- Closes a toy drone's folding arm from below, and carries a folding leg. 200,000 a year.
- Datum, mm: rotor axis, z up from the pod's underside, x outward, y toward the nose.
- Arm shell: rests on the cover at z 1, rising to 5.75 near the hinge; 1.4 screws at (0, ±9.8), (−35, 0).
- Hinge pin: 4.6, at (−70, −4.3), z 4.5 to 8. Beside it a sprung wedge with 55° flanks, radius 3.45 to 5, lies at 64° from x with the arm open and 181° folded. It must press the arm onto its stops. The open stop is a rib of the body that meets the cover's heel at x −70.9, y 3.2 to 5.2, z 4.5 to 7.
- Motor: 7 × 20 can along x, face at −9, axis z 6.2.
- Rotor bush: 4 × 2, from z 2.3.
- Leg: 7 × 3 section, bevelled edges, pivot at x 1.8, z −3.7. It stands leaning 15° inward, folds inward 75.5°, and must hold about 12 N on its sole.
- Folded, another arm lies 9.9 below. The body's edge lies under the leg's pivot: it rises at 30° toward −y, and is at z −5.6 where y is −4.5.

One ABS moulding can be floor, bearing seat and two latches at once, because ABS is stiff at 1 mm yet bends enough for a catch.

- **Hinge.** A plug around the 4.7 mm bore carries the pin's load up into the arm shell. Two grooves 0.5 mm deep take the wedge, which enters 0.45 mm at most and so stays off their floor. Each lies 1° past its stop, so the wedge bears on one flank and keeps pressing the arm home.
- **Drive.** Two cradles hold the motor with 0.04 mm of grip. The bush is pressed into a 3.96 mm seat.
- **Leg.** A 3 mm lug takes the pivot screw's thread, and a 1 mm lug is drawn against the leg. A finger 9.7 mm long, tapering from 1.6 to 1 mm, latches the leg with a wedge. Letting it pass bends the finger 0.55 mm, at no more than about 35 MPa. The finger ends just above the arm folded below it. The 12 N is to be tested.

CAD program (FreeCAD, mm):

```python
"""Front right cover."""

import math
import FreeCAD as App
import Part
from FreeCAD import Vector

WALL = 1
RIB_DRAFT = 0.6
GAP = 0.1
SMALL_PILOT, SMALL_CLEAR, SMALL_SUNK = 1.1, 1.6, 2.5
REACH, OFFSET, HALF, NECK, STEP, PIP, FOLD = 70, 4.3, (5.7, 5.2), 4.75, (14.4, 18.2), -64, 117
KNUCKLE_R = 5
FLARE = 11
HEEL = -0.85
HINGE_PLAY = 0.1
PIVOT_PIN = 4.6
LEAD_IN = 0.3
SPIGOT = (5.6, 2)
TONGUE_TIP = 3.45
FLANK = 55
WEDGE_TOP = 0.5
WEDGE_BITE = 0.45
GROOVE_LEAD = 1  # degrees that each groove lies past the arm's stop, so that the wedge presses the arm home
VENT_D, VENT_FIRST, VENT_PITCH, VENTS = 1.9, 13, 4.5, range(4)
COVER_VENTS = (-1.5, 1.5)  # y of the rows in the cover
POD_R = 8.75
POD_BOSS_Y = 9.8
POD_BOSS_D = 4.2
POD_NOSE = (10, 1.3)  # the rib on its tip: out to x, width
COVER_SCREW, COVER_RIB = (-35, 0), (-4, 3.5, 1.2)  # just behind the motor; x where the cover's two ribs end, their top and thickness
MOTOR_D = 7
MOTOR_L = 20
MOTOR_X = -9
MOTOR_Z = 6.2
SADDLES, CRADLE_TOP, MOTOR_GRIP = (-10.7, -24.2), 4.4, 0.04  # the cover's cradles keep the can in the arm's saddles, so much under its size
BUSH_PRESS = 0.04
BUSH_D = 4
BUSH_L = 2
BUSH_Z = 2.3
LEG_WIDTH, LEG_T, LEG_PIVOT, LEG_LEAN = 7, 3, (1.8, -3.7), 15
FINGER_X, FINGER_L, FINGER_T, FINGER_WEDGE, FINGER_BEND, LEG_BEVEL = (-7.8, -2.8), 9.7, (1.6, 1), 1.2, (0.1, 0.55), 0.5  # it ends above the folded rear arm; it is bent so far when latched and when passing
FORK_R, FORK_T = 2.2, (3, 1)  # the lug that takes the thread, and the other

ORIGIN = Vector(0, 0, 0)
X, Y, Z = Vector(1, 0, 0), Vector(0, 1, 0), Vector(0, 0, 1)


def cos(degrees):
    return math.cos(math.radians(degrees))


def tan(degrees):
    return math.tan(math.radians(degrees))


def outline(points):
    """A closed polygon."""
    points = [Vector(*p) for p in points]
    return Part.makePolygon([*points, points[0]])


def prism(x0, x1, y0, y1, z0, z1):
    """A rectangle at z0, drawn to z1 and narrowing on the way."""
    inset = abs(z1 - z0) * tan(RIB_DRAFT)
    low, high = (0, inset) if z1 > z0 else (inset, 0)
    body = Part.makeWedge(x0 + low, min(z0, z1), -y1 + low, -y1 + high, x0 + high,
                          x1 - low, max(z0, z1), -y0 - low, -y0 - high, x1 - high)
    return body.rotated(ORIGIN, X, 90)


def block(x0, x1, y0, y1, z0, z1):
    return Part.makeBox(x1 - x0, y1 - y0, z1 - z0, Vector(x0, y0, z0))


def across(points, way):
    """A profile, drawn out to both sides."""
    return Part.Face(outline(points)).translated(way * -1).extrude(way * 2)


def turned(points):
    """A profile of (radius, z), revolved."""
    return Part.Face(outline([(r, 0, z) for r, z in points])).revolve(ORIGIN, Z, 360)


def sunk_hole():
    """A countersunk hole up through one wall from its underside."""
    mouth, clear = SMALL_SUNK / 2, SMALL_CLEAR / 2
    return turned([(0, 0), (mouth, 0), (clear, mouth - clear), (clear, WALL), (0, WALL)])


def wedge(start, end, top, height, past=0):
    """A ridge along x with the detent's flanks, from its top downward; past carries the flanks on above it."""
    middle = (start + end) / 2
    low, high = (WEDGE_TOP / 2 + down / tan(FLANK) for down in (height, -past))
    return across([(middle, low, top - height), (middle, high, top + past), (middle, -high, top + past), (middle, -low, top - height)],
                  X * ((end - start) / 2))


def arc(center, radius, start, end):
    """An arc's start, middle and end."""
    return [center + Vector(radius * cos(a), radius * math.sin(math.radians(a)), 0) for a in (start, (start + end) / 2, end)]


def arm_plan(inset=0):
    """The beam seen from above: it flares into the knuckle on the side that it folds to, and ends in a square heel."""
    root, tip = HALF
    heel = math.degrees(math.acos(HEEL / KNUCKLE_R))
    knuckle = arc(Vector(-REACH, OFFSET, 0), KNUCKLE_R, 75, 360 - heel)
    sides = Part.makePolygon([knuckle[2], Vector(HEEL - REACH, -root, 0), Vector(FLARE - REACH, -root, 0), Vector(0, -tip, 0),
                              Vector(0, tip, 0), Vector(FLARE - REACH, root, 0), knuckle[0]])
    plan = Part.Face(Part.Wire([Part.Arc(*knuckle).toShape(), *sides.Edges]))
    return plan.makeOffset2D(-inset, join=2) if inset else plan


def below_arm(lift=0):
    """All that lies under an arm's underside, which steps up to the neck, or so much higher."""
    start, end = (u - REACH for u in STEP)
    shift = lift * math.tan(math.atan2(NECK, end - start) / 2)
    return across([(-120, 0, -40), (60, 0, -40), (60, 0, lift), (end + shift, 0, lift), (start + shift, 0, NECK + lift), (-120, 0, NECK + lift)],
                  Y * 100)


def leg_finger():
    """It hangs behind the leg; the wedge on its tip bears on the bevel of the leg's inner edge."""
    (x0, x1), (root, tip), (seated, passing) = FINGER_X, FINGER_T, FINGER_BEND
    finger_y = LEG_T / 2 + GAP / 2
    face = LEG_T / 2 - passing
    aside = LEG_WIDTH / 2 - (LEG_BEVEL - passing + seated) / tan(FLANK)
    low, high = -FINGER_L, FINGER_WEDGE - FINGER_L

    def section(y, out):
        edge = lambda z: (LEG_PIVOT[0] - (aside - out) / cos(LEG_LEAN) + (z - LEG_PIVOT[1]) * tan(LEG_LEAN), y, z)
        return outline([(x0 - out, y, low - out), edge(low - out), edge(high + out), (x0 - out, y, high + out)])

    finger = Part.makeLoft([section(face, 0), section(finger_y, (finger_y - face) / tan(FLANK))], True, True)
    finger = finger.fuse(across([(0, finger_y, 0), (0, finger_y + root, 0), (0, finger_y + tip, low), (0, finger_y, low)], X * 100))
    return finger.common(prism(x0, x1, 0, 5, 0, low)).removeSplitter()


# The arm's underside, with the motor's cradles, the lower bush's seat and the detent's two grooves
hinge = Vector(-REACH, OFFSET, NECK)
pod_screws = [(0, POD_BOSS_Y), (0, -POD_BOSS_Y)]
nose_width = POD_NOSE[1] + 2 * GAP
cover = arm_plan().extrude(Z * 10).multiFuse([
    Part.makeCylinder(POD_R, 10),
    *[Part.makeCylinder(POD_BOSS_D / 2, 10, Vector(x, y, 0)) for x, y in pod_screws],
    block(0, POD_NOSE[0] + GAP, -nose_width / 2, nose_width / 2, 0, 10),
]).removeSplitter()
cover = cover.common(below_arm(WALL)).cut(below_arm())

# Lips that enter the pod and the beam
lip = POD_R - WALL - 1.5 * GAP
added = [turned([(lip - WALL, WALL), (lip, WALL), (lip, 1.8), (lip - 0.3, 2.1), (lip - WALL, 2.1)]).cut(block(-10, -4.5, -10, 10, 0, 3))]
inner = HALF[1] - WALL - 1.5 * GAP
for y in (inner - COVER_RIB[2], -inner):
    added.append(block(STEP[1] + 1.5 - REACH, COVER_RIB[0], y, y + COVER_RIB[2], WALL, COVER_RIB[1]))
motor_room = Part.makeCylinder(MOTOR_D / 2, MOTOR_L, Vector(MOTOR_X, 0, MOTOR_Z + MOTOR_GRIP), Vector(-1, 0, 0))
for x in SADDLES:
    added.append(prism(x - WALL / 2, x + WALL / 2, -inner, inner, WALL, CRADLE_TOP).cut(motor_room))

# A plug that hands the pivot's load to the knuckle's wall
plug = arm_plan(WALL + 2 * GAP).extrude(Z * SPIGOT[1]).translated(Z * (NECK + WALL))
added.append(plug.common(block(-100, SPIGOT[0] - REACH, -20, 20, 0, 20)))

bush_top = BUSH_Z + BUSH_L
seat_r = BUSH_D / 2 + WALL
added.append(Part.makeCone(seat_r + (bush_top - WALL) * tan(RIB_DRAFT), seat_r, bush_top - WALL, Vector(0, 0, WALL)))
cover = cover.multiFuse(added).removeSplitter()

press_r = (BUSH_D - BUSH_PRESS) / 2
holes = [turned([(0, WALL), (1.3, WALL), (1.3, BUSH_Z), (press_r, BUSH_Z), (press_r, bush_top - 0.3),
                 (BUSH_D / 2 + 0.2, bush_top), (0, bush_top)])]
for x, y in [COVER_SCREW, *pod_screws]:
    holes.append(sunk_hole().translated(Vector(x, y, 0)))
for k in VENTS:
    for y in COVER_VENTS:
        holes.append(Part.makeCylinder(VENT_D / 2, WALL, Vector(-VENT_FIRST - k * VENT_PITCH, y, 0)))
bore = (PIVOT_PIN + HINGE_PLAY) / 2
holes.append(turned([(0, 0), (bore + LEAD_IN, 0), (bore, LEAD_IN), (bore, 5), (0, 5)]).translated(hinge))
for hole in holes:
    cover = cover.cut(hole)
for way in (PIP + GROOVE_LEAD, PIP - FOLD - GROOVE_LEAD):
    groove = wedge(TONGUE_TIP - LEAD_IN, KNUCKLE_R + LEAD_IN, WEDGE_BITE, WEDGE_BITE, GAP / 2)
    cover = cover.cut(groove.rotated(ORIGIN, Z, way).translated(hinge))

# The fork: the lug that takes the thread, and the thin one that the screw draws against the leg
x, z = LEG_PIVOT
nose = [Vector(p.x, 0, p.y) for p in arc(Vector(x, z, 0), FORK_R, 190, 350)]
sides = Part.makePolygon([nose[2], Vector(x + FORK_R + 0.7, 0, 0), Vector(x - FORK_R - 0.2, 0, 0), nose[0]])
side_view = Part.Face(Part.Wire([Part.Arc(*nose).toShape(), *sides.Edges])).translated(Y * -10).extrude(Y * 20)
back, front = LEG_T / 2 + FORK_T[0], -LEG_T / 2 - FORK_T[1]
lugs = [prism(x - 4, x + 4, y0, y1, 0, z - FORK_R - 1).common(side_view) for y0, y1 in ((LEG_T / 2, back), (front, -LEG_T / 2))]
cover = cover.multiFuse(lugs).removeSplitter()

low = z - FORK_R  # a chamfer lets the lug pass over the body's sloping edge as the arm folds
for tool in (
    Part.makeCylinder(SMALL_PILOT / 2, 6, Vector(x, 0, z), Y),
    sunk_hole().rotated(ORIGIN, X, -90).translated(Vector(x, front, z)),
    Part.makeCylinder(SMALL_SUNK / 2, 4, Vector(x, front, z), Vector(0, -1, 0)),
    across([(0, back - WALL, low), (0, back, low), (0, back, low + LEG_BEVEL + GAP)], X * 100),
):
    cover = cover.cut(tool)
cover = cover.fuse(leg_finger()).removeSplitter()

result = cover.mirror(ORIGIN, Y)
Part.show(result)
```
